Two of these go into each drone, 120 a year, one for each pole of a 44.4 V supply. Each joins four cables of 25 mm²: two bring the current in and two take it out to the wings, 220 A in hover and 500 A for seconds. The cables end in upright M6 ring lugs 13 mm wide, whose 11 mm barrels stand 12 mm beside their screws. From the bar's middle, an insulating base offers screw posts for 2.9 mm tapping screws at 50 mm each way and supports out to 78 mm. The lug screws reach 7.3 mm below the lugs' seat, and there is 7 mm of air under the bar.

Copper carries the current in the least space. The bar is cut by laser from 6 mm plate, 14 mm wide, so a 13 mm lug seats on it over its full width. At a screw hole 8 x 6 = 48 mm² is left. With the inlets in the middle and an outlet at each end, each half carries 110 A, or 2.3 A/mm²; the short peak makes it 5.2 A/mm².

The 6 mm thickness also gives an M6 thread its own diameter in depth, so the lugs screw straight into the bar without nuts below. The threads are 22 and 66 mm each side of the middle. This leaves room for each barrel and, between two lugs, for the 3.4 mm fixing hole at 50 mm. The bar is 156 mm long, with 3 mm corners.

The part in CadQuery (millimetres):

```python
"""Bus bar."""

import cadquery as cq

BAR = (14, 6, 78)
BAR_STUDS = (-66, -22, 22, 66)
BAR_SCREW = 50
SIDES = {-1: "left", 1: "right"}

wide, thick, half = BAR

result = (
    cq.Workplane("XY")
    .rect(wide, 2 * half)
    .extrude(thick)
    .edges("|Z")
    .fillet(3)
    .cut(
        cq.Workplane("XY")
        .pushPoints([(0, y) for y in BAR_STUDS])
        .circle(6 / 2)
        .extrude(thick)
    )
    .cut(
        cq.Workplane("XY")
        .pushPoints([(0, s * BAR_SCREW) for s in SIDES])
        .circle(3.4 / 2)
        .extrude(thick)
    )
)
```
